Please design the socket that holds a robot's screen post upright on its foot plate. The post is an aluminium extrusion, 50 × 130 outside with R7 corners, and it can be 0.4 mm off size. The foot is a steel plate, 66 × 200, with a cable way of 26 × 76 in its middle that must stay open. Its four screws stand at 28 × 172 about the same middle, with heads 13.5 across, and must remain free for a key.

Worst load: someone shoves the screen rearward, across the post's narrow side, with 300 N at 673 mm above the foot's top. There must be no rattle, ever, and no further screws in sight. White finish, indoors, 200 a year.

The shove makes 300 × 673 = 202 N m at the foot. A steel tube round the post can be welded to the plate and hides the joint. Bonding the post into it rules out rattle, and the glue takes up the extrusion's scatter.

Rectangular tube isn't stocked in 56 × 136, and 200 collars take less than 9 m of it a year. So I bend two U-shaped halves from 43 mm steel strip, 3.5 thick, with corners of R10 outside. Butt seams right through the wall, in the middle of the narrow sides and ground flush outside, make them a tube of 56 × 136. That leaves 5 mm of foot at front and rear for the weld, and 11 mm to the screw heads. The bore is then milled to a 2.4 wall, so that 0.6 mm of epoxy stands all round the post. A 1 mm chamfer at the mouth leads the post in.

The post's broad faces are 50 apart, so each passes 4 kN to the glue. Over some 116 × 42 mm that is 0.8 MPa, which is little for a structural epoxy. At the weld the tube itself sees about 11 MPa.

The model, in build123d:

```python
"""Post collar."""

from build123d import *

COLLAR_L, COLLAR_W, COLLAR_R, COLLAR_H = 56, 136, 10, 43
COLLAR_WALL = 2.4
COLLAR_LEAD = 1


def box_tube(length, width, wall, radius, height):
    with BuildPart() as tube:
        with BuildSketch():
            RectangleRounded(length, width, radius)
            RectangleRounded(length - 2 * wall, width - 2 * wall, radius - wall, mode=Mode.SUBTRACT)
        extrude(amount=height)
    return tube.part


with BuildPart() as collar:
    add(box_tube(COLLAR_L, COLLAR_W, COLLAR_WALL, COLLAR_R, COLLAR_H))
    chamfer(collar.faces().sort_by(Axis.Z)[-1].inner_wires()[0].edges(), COLLAR_LEAD)

result = collar.part
```
